Front half of the housing for a toy car's steering motor and gears. It stands on the front axle, and a rear lid closes it. 100,000 a year.

Datum: the sector's axis on the joint with the lid. Given as (x to the left, z up), then depth forward, in mm.

- Motor at (31.2, −0.3): 20.1 across, 15.1 over its flats, depth 4 to 29. A 9.9 mm tail boss reaches 31.3 and its tabs 32.
- Gear journals, 2.4 across and 2.3 long: at (14.7, 6.5) from depth 7.4, and at (20.9, −1.9) from 2.0. The first gear's wheel has a tip radius of 8.7.
- Sector: teeth at depth 2.2 to 7.2. Its 5.6 mm shaft leaves forward. A lever on it ends at 15.4, and a crank outside starts at 17.3.
- The sector's tail, 3.6 wide, points at 228° when centred, counted from x toward z. It must stop at −18.8° and 20.4° from there (plus is clockwise, seen from the front), at radius 9, under 125 N mm.
- A 4 mm adjusting stem enters from below at x 7, depth 12.5. The axle's top is at z −12.8.
- A fixing post ends at (17.2, −2.6), depth 20.6.
- Keep grit out.

The lever inside and the crank outside leave 1.9 mm for the front wall. It is 1.5 mm thick, and so are most of the others. ABS moulds such a box true, and a joint across the gear axes lets everything go in from the rear.

The outline follows the contents: a flat box round the sector, a round hump and a dome over the high gear, and a long nose round the motor. The dome's hollow clears the gear's teeth by 0.4 mm.

The stops need care. 125 N mm at 9 mm is 14 N, and it acts about 11 mm from the front wall. A bare post, 3.15 mm thick at its root, would see some 50 MPa there, about where ABS yields. A 1.5 mm rib therefore ties one post to the side wall, and another ties the second post to the bottom.

Bosses on the front wall carry the gear journals in 2.52 mm bores. The tab for the fixing post has a slot that opens forward, along the mould's pull. Only the hole for the adjusting stem needs a slide.

The part in FreeCAD (millimetres):

```python
"""Steering box. The origin is the middle of the front axle, with x to the left, y aft and z up; the brief's datum lies at (-17, 6, 24.6)."""

import FreeCAD as App
import Part
from FreeCAD import Vector
from math import asin, copysign, cos, degrees, radians, sin, tan

WALL = 1.5
DRAFT = 1
FINE = 0.6
SMALL_CLEAR = 2.3
SMALL_WELL = 4.2
INSIDE_R = 0.7  # where a wall meets its floor
MODULE = 0.5
FINE_MODULE = 0.4
BACKLASH = 0.2
PINION_Z = 10
STEERING_Z = 42
SECTOR_Z = 54
MOTOR_D = 20.1
MOTOR_FLATS = 15.1
MOTOR_L = 25
MOTOR_TAIL = (9.9, 2.3)


def centres(pinion, wheel, module=MODULE):
    return module * ((pinion + wheel) / 2 + BACKLASH)


def polar(r, angle, centre=(0, 0)):
    return centre[0] + r * cos(radians(angle)), centre[1] + r * sin(radians(angle))


EYE_Z = 4.6
CRANK_L, CRANK_SWING, MESHES = 20, (-18.8, 20.4), (24, -54, 9)  # its swing gives the same lock both ways; the lines of centres, from the sector to the motor
SECTOR_AT = (-17, EYE_Z + CRANK_L)
GEAR_AT = polar(centres(PINION_Z, SECTOR_Z), MESHES[0], SECTOR_AT)
IDLER_AT = polar(centres(PINION_Z, STEERING_Z, FINE_MODULE), MESHES[1], GEAR_AT)
SERVO_MOTOR_AT = polar(centres(PINION_Z, STEERING_Z, FINE_MODULE), MESHES[2], IDLER_AT)
GEAR_Y, IDLER_Y, SECTOR_Y = (7.4, -1.4), (10.9, 4), (3.8, -1.2)  # back and front of their teeth
GEAR_JOURNAL = 2.4
JOURNAL_L = 2.3
SECTOR_SHAFT = 5.6
STOP_AIM, STOP_R, STOP_D, STOP_TAIL = 228, 9, 3, 3.6  # the sector's tail swings between two posts
BOX_X, BOX_Z, HUMP_AT, HUMP_R, DOME_X, DOME_Z = (-29.5, 24.2), (12, 33), (-5, 22), 19.5, (-4, 10.5), 41.8  # a round hump runs into a flat dome
NOSE_SHOULDER, NOSE_CAP, NOSE_BOSS = 32.5, 4, 16.4  # the motor's nose has a round crown between two shoulders, a cap and a round boss
BOX_NOSE = -28.5
BOX_FRONT = -11
DOME_FRONT = -5
BOX_SPLIT = 6
SERVO_MOTOR_Y = 2
BOX_SCREWS, BOX_BOSS = [(-26.5, 30), (22.3, 35.8)], 6.6
BOX_POST = (0.2, -14.6)
BOX_POST_H = 22
TRIM_AT = (-10, -6.5)
TRIM_D = 4

# The box is drawn in (x, z) with its height along -y, and stood up at the end.


def upright(shape):
    """Brings a shape drawn in (x, y), with its height along z, into the frame of the box."""
    return shape.rotated(Vector(0, 0, 0), Vector(1, 0, 0), -90)


def outline(points, radius=0, inset=0, height=0):
    """A convex polygon through (u, v) or (u, v, corner radius), with its sides moved in by the inset."""
    corners = []
    for i, p in enumerate(points):
        r = p[2] if len(p) > 2 else radius
        corner = Vector(p[0], p[1], height)
        before, after = points[i - 1], points[(i + 1) % len(points)]
        back = (Vector(before[0], before[1], height) - corner).normalize()
        ahead = (Vector(after[0], after[1], height) - corner).normalize()
        inward = (back + ahead) * (1 / back.cross(ahead).Length)  # 1 mm away from both sides
        corner = corner + inward * inset
        if r:
            r -= inset
            run = r * inward.dot(back)
            middle = corner + inward * (r - r / inward.Length)
            corners.append([corner + back * run, middle, corner + ahead * run])
        else:
            corners.append([corner])
    edges = []
    for i, c in enumerate(corners):
        if len(c) == 3:
            edges.append(Part.Arc(*c).toShape())
        edges.append(Part.LineSegment(c[-1], corners[(i + 1) % len(corners)][0]).toShape())
    return Part.Wire(edges)


def oblong(u0, u1, v0, v1):
    return [(u0, v0), (u1, v0), (u1, v1), (u0, v1)]


def rounded(solid, height, radius):
    """Rounds the edges of the end face at a height."""
    return solid.makeFillet(radius, [e for e in solid.Edges if all(abs(v.Z - height) < 1e-4 for v in e.Vertexes)])


def slab(points, z0, z1, radius=0, draft=DRAFT, edge=0):
    """Extrudes an outline from z0 to z1. It narrows on the way by the draft, and its far edge may be rounded."""
    inset = (z1 - z0) * tan(radians(draft))
    solid = Part.makeLoft([outline(points, radius, 0, z0), outline(points, radius, inset, z1)], True, True)
    return rounded(solid, z1, edge) if edge else solid


def post(d, z0, z1, at=(0, 0), draft=FINE, lead=0):
    """A round boss or bore, d across at z0, that narrows toward z1 and may end in a lead-in."""
    tip = d / 2 - abs(z1 - z0) * tan(radians(draft))
    end = [(tip, z1 - lead * (1 if z1 > z0 else -1)), (tip - lead, z1)] if lead else [(tip, z1)]
    profile = [(0, z0), (d / 2, z0), *end, (0, z1), (0, z0)]
    face = Part.Face(Part.makePolygon([Vector(at[0] + r, at[1], h) for r, h in profile]))
    return face.revolve(Vector(at[0], at[1], 0), Vector(0, 0, 1), 360)


def cone(r, z0, z1, at, draft=DRAFT):
    return Part.makeCone(r, r - (z1 - z0) * tan(radians(draft)), z1 - z0, Vector(at[0], at[1], z0))


def strip(a, b, width):
    """The corners of a straight rib from a to b."""
    a, b = Vector(a[0], a[1], 0), Vector(b[0], b[1], 0)
    side = (b - a).cross(Vector(0, 0, 1)).normalize() * (width / 2)
    return [(p.x, p.y) for p in (a + side, b + side, b - side, a - side)]


BOSS_WEB = oblong(19.4, 23.6, BOX_Z[1] - 2.6, BOX_SCREWS[1][1])  # joins the upper screw boss to the box


def box_main(z0, z1, inset=0, edge=0):
    return slab(oblong(BOX_X[0] + inset, BOX_X[1] - inset, BOX_Z[0] + inset, BOX_Z[1] - inset), z0, z1, 3.4 - inset, edge=edge)


def box_hump(z0, z1, inset=0, edge=0):
    # its straight sides lie within the box and the dome
    hump = rounded(cone(HUMP_R - inset, z0, z1, HUMP_AT), z1, edge)
    left, right, low, high = BOX_X[0], DOME_X[0] + 4, BOX_Z[1] - 5, DOME_Z + 1
    return hump.common(Part.makeBox(right - left, high - low, z1 - z0 + 2, Vector(left, low, z0 - 1)))


def box_block(z0, z1, inset=0, edge=0):
    # its hollow runs on into the hump and clears the steering gear's teeth
    left, right, top = DOME_X[0] - inset, DOME_X[1] - inset, DOME_Z - inset
    return slab([(left, 28, 0), (right, 28, 0), (right, top, 2.4 - inset), (left, top, 1)], z0, z1, edge=edge)


def box_nose(z0, z1, inset=0, shoulders=False, draft=DRAFT, edge=0):
    """The block round the motor: flat at the sides and below, round above."""
    (x, z), r, w = SERVO_MOTOR_AT, MOTOR_D / 2 + 0.35 + WALL - inset, MOTOR_FLATS / 2 + 0.3 + WALL - inset
    top = NOSE_SHOULDER if shoulders else z + 1
    foot = 2.6 - inset
    sides = slab([(x - w, z - r, foot), (x + w, z - r, foot), (x + w, z + 2 * r), (x - w, z + 2 * r)], z0, z1, draft=draft)
    lower = slab(oblong(x - 2 * r, x + 2 * r, z - 2 * r, top), z0, z1, draft=draft)
    crown = cone(r, z0, z1, SERVO_MOTOR_AT, draft)
    nose = sides.common(lower.fuse(crown)).removeSplitter()
    return rounded(nose, z1, edge) if edge else nose


def screw_tab(x, y0, y1, y, z, width):
    """A round-ended tab with a slot that opens along the pull, so that it needs no slide."""
    tab = slab(oblong(x - width / 2, x + width / 2, z, z + WALL + 0.1), -y0, -y1, draft=0.5)
    u0, u1 = width / 2 - 0.1, width / 2 - 0.3
    plan = [(x + u0, y0, 0), (x + u1, y1, 1.6), (x - u1, y1, 1.6), (x - u0, y0, 0)]
    tab = tab.common(upright(slab(plan, z - 1, z + 3, draft=0)))
    slot = slab(oblong(x - SMALL_CLEAR / 2, x + SMALL_CLEAR / 2, 2 * y1 - y, y), z - 0.1, z + 2, draft=0)
    slot = slot.fuse(post(SMALL_CLEAR, z - 0.1, z + 2, (x, y), draft=0)).removeSplitter()
    return tab.cut(upright(slot))


split, front, (x, z) = -BOX_SPLIT, -BOX_FRONT, SERVO_MOTOR_AT
stops = [polar(STOP_R, STOP_AIM - swing - copysign(degrees(asin((STOP_TAIL + STOP_D) / 2 / STOP_R)), swing), SECTOR_AT) for swing in CRANK_SWING[::-1]]
gears = [(GEAR_AT, 0.2 - GEAR_Y[1]), (IDLER_AT, 0.2 - IDLER_Y[1])]

box = box_main(split, front, edge=1.8)
box = box.multiFuse([
    box_hump(split, -DOME_FRONT - 0.1, edge=0.8),
    box_block(split, -DOME_FRONT, edge=0.8),
    box_nose(split, -BOX_NOSE - NOSE_CAP, shoulders=True, draft=0.5, edge=0.3),
    box_nose(-BOX_NOSE - NOSE_CAP, -BOX_NOSE, 0.5, edge=0.8),
    post(NOSE_BOSS, -BOX_NOSE - 0.5, -BOX_NOSE + 1.4, SERVO_MOTOR_AT, draft=5, lead=0.5),
    post(4, -BOX_NOSE, -BOX_NOSE + 2.4, SERVO_MOTOR_AT, draft=5, lead=0.4),
    *[post(BOX_BOSS, split, front + 0.4, at) for at in BOX_SCREWS],
    slab(BOSS_WEB, split, front - 2),
    screw_tab(BOX_POST[0], BOX_FRONT + 0.5, BOX_POST[1] - 3, BOX_POST[1], BOX_POST_H, 7),
    *[post(4, split, split - 1, at, draft=3, lead=0.3) for at in BOX_SCREWS],
]).removeSplitter()

hollow = box_main(split, front - WALL, WALL, edge=INSIDE_R)
hollow = hollow.multiFuse([part(split, -DOME_FRONT - WALL, WALL, edge=INSIDE_R - 0.1) for part in (box_hump, box_block)]).removeSplitter()
kept = [box_nose(-SERVO_MOTOR_Y + 0.5, front, 0.4, draft=-FINE)]  # the motor's sleeve
for at, top in gears:
    kept.append(post(GEAR_JOURNAL + 2.4, top, front, at, draft=-FINE))
for at in BOX_SCREWS:
    kept.append(post(BOX_BOSS - 0.5, split, front, at, draft=-FINE))
for at in stops:
    kept.append(post(STOP_D - 0.08, -SECTOR_Y[0], front, at, draft=-0.5))
for stop, wall in ((stops[0], (BOX_X[0], stops[0][1] + 1)), (stops[1], (stops[1][0], BOX_Z[0]))):  # ribs tie the stops to the walls
    kept.append(slab(strip(stop, wall, WALL), -SECTOR_Y[0], front, draft=-0.5))
hollow = hollow.cut(kept)
box = box.cut(hollow)

bay = box_nose(split, -BOX_NOSE - WALL, WALL, draft=0.5, edge=INSIDE_R)
bay = bay.fuse(post(NOSE_BOSS - 2 * WALL - 0.4, -BOX_NOSE - WALL, -BOX_NOSE - 0.1, SERVO_MOTOR_AT, draft=5)).removeSplitter()
for way in (-1, 1):  # ribs behind the motor; its leads return in the corner under it
    bay = bay.cut(slab(oblong(x + way * (MOTOR_TAIL[0] / 2 + 0.5), x + way * 9, z - 0.7, z + 0.7), MOTOR_L - SERVO_MOTOR_Y + 0.1, -BOX_NOSE, draft=-FINE))
box = box.cut(bay)

holes = [post(GEAR_JOURNAL + 0.12, top, top + JOURNAL_L + 0.2, at, draft=0.5) for at, top in gears]
holes.append(post(SECTOR_SHAFT + 0.15, 0, front, SECTOR_AT, draft=0))
holes.append(upright(post(TRIM_D + 0.6, BOX_Z[0] - 1, BOX_Z[0] + WALL + 1, TRIM_AT, draft=0)))
for at in BOX_SCREWS:
    holes.append(post(SMALL_CLEAR, split - 1, split + WALL, at, draft=0))
    holes.append(post(SMALL_WELL - 0.1, split + WALL, front + 1, at, draft=-FINE))
box = box.cut(holes).removeSplitter()

result = box.rotated(Vector(0, 0, 0), Vector(1, 0, 0), 90)
Part.show(result)
```
